- What it does: it is the soft front of a patrol robot that shares paths with people, and touches an obstacle first. The bar behind it moves back by up to 30 mm and trips the stop. It sits on two rods, at its screws, and can rock: a blow on one corner pushes that end back by up to 30 mm while the other stays.
- Datum: x forward from the drive axle, y from the middle, z from the ground.
- Bar: flat front face at x = 287, 380 wide, from z = 113 to 181.
- The bar's screws go in from ahead at y = ±172, z = 140. Their washers are 13 mm across, and must stay reachable.
- The robot's nose overhangs at z = 188. Its flanks are at y = ±201 and end at x = 252 below the nose, and their front corners need cover too.
- Over the whole stroke it may touch neither nose nor flanks.
- Contact at 0.3 m/s. Sun and rain.
- 150 a year.

The surface must be soft to a shin and closed to rain. Self-skinning polyurethane foam gives both in one shot, from a simple two-part mould that 150 a year can pay for. Sun yellows and chalks the bare skin of common polyurethane, so a light-fast coat is sprayed into the mould before the foam.

The front is 18 mm thick, 452 wide and 78 high. Its top at 186 slides under the nose with 2 mm to spare. At each end it turns back to x = 228 and covers the corners. The inner faces of these returns are at y = 208, so they pass 7 mm outside the flanks in a straight stroke.

A blow on one corner sets this gap. With that end 30 mm back and the other at rest, the bar stands at 5 degrees (30 over the 344 between its screws); the return's tip swings in by almost 5 mm and still clears the flank by 2 mm. Inner faces at y = 204 would do for a straight stroke, but here the tip would press about 2 mm into the flank.

The mould parts at mid-height, and the sides have 1.2 degrees of draft from there up and down. The long edges are rounded by 5. Draft and rounding would spoil the glue joint, so a flat land the size of the bar is moulded on the back. Two pins leave 14 mm holes through the foam, wide enough for the washers, and the bar can be unscrewed with the foam still on it.

The model, in FreeCAD:

```python
"""Bumper. A bar with a short return at each end, of polyurethane foam with a closed skin; it is glued on its backing bar."""

import math
import FreeCAD as App
import Part
from FreeCAD import Vector

X = Vector(1, 0, 0)
Z = Vector(0, 0, 1)
SIDES = (-1, 1)


def tan(degrees):
    return math.tan(math.radians(degrees))


BUMPER_X, BUMPER_T, BUMPER_HALF, BUMPER_Z0, BUMPER_Z1, BUMPER_BACK, BUMPER_DRAFT = 305, 18, 226, 108, 186, 228, 1.2  # the returns clear the flanks even with one end pushed back alone
BUMPER_SCREW_Y = 172
BUMPER_SCREW_Z = 140
BAR_HALF = 190
BAR_Z = (113, 181)


def outline(corners, z, inset=0):
    """A wire at height z from square corners (x, y, radius), counter-clockwise, moved inward by inset; the radii follow."""
    arcs, n = [], len(corners)
    for k in range(n):
        before, here, after = (Vector(corners[j % n][0], corners[j % n][1], z) for j in (k - 1, k, k + 1))
        a, b = (here - before).normalize(), (after - here).normalize()
        point = here + Z.cross(a + b) * inset
        radius = corners[k][2] - inset * math.copysign(1, a.cross(b).z)
        middle_of_arc = point + (b - a) * (radius * (1 - math.sqrt(0.5)))
        arcs.append((point - a * radius, middle_of_arc, point + b * radius))
    edges = []
    for k, arc in enumerate(arcs):
        edges.append(Part.Arc(*arc).toShape())
        edges.append(Part.LineSegment(arc[2], arcs[(k + 1) % n][0]).toShape())
    return Part.Wire(edges)


x, y, t = BUMPER_X, BUMPER_HALF, BUMPER_T
half = [(x - t, y - t, 8), (BUMPER_BACK, y - t, 7), (BUMPER_BACK, y, 7), (x, y, 10)]
plan, middle = [(a, -b, r) for a, b, r in half] + half[::-1], (BUMPER_Z0 + BUMPER_Z1) / 2

lower, upper = [
    Part.makeLoft([outline(plan, level, abs(level - middle) * tan(BUMPER_DRAFT)) for level in (middle, z)], True, True)
    for z in (BUMPER_Z0, BUMPER_Z1)
]
bumper = lower.fuse(upper).removeSplitter()
rims = [e for e in bumper.Edges if min(abs(e.CenterOfMass.z - z) for z in (BUMPER_Z0, BUMPER_Z1)) < 0.01]
bumper = bumper.makeFillet(5, rims)

# the flat land for the glue
land = Part.makeBox(3, 2 * BAR_HALF, BAR_Z[1] - BAR_Z[0], Vector(x - t, -BAR_HALF, BAR_Z[0]))
land = land.makeFillet(4, [e for e in land.Edges if e.BoundBox.XLength > 1])
bumper = bumper.fuse(land).removeSplitter()

holes = [Part.makeCylinder(14 / 2, t + 1.5, Vector(x + 0.5, s * BUMPER_SCREW_Y, BUMPER_SCREW_Z), -X) for s in SIDES]
bumper = bumper.cut(holes).removeSplitter()

result = bumper
Part.show(result)
```
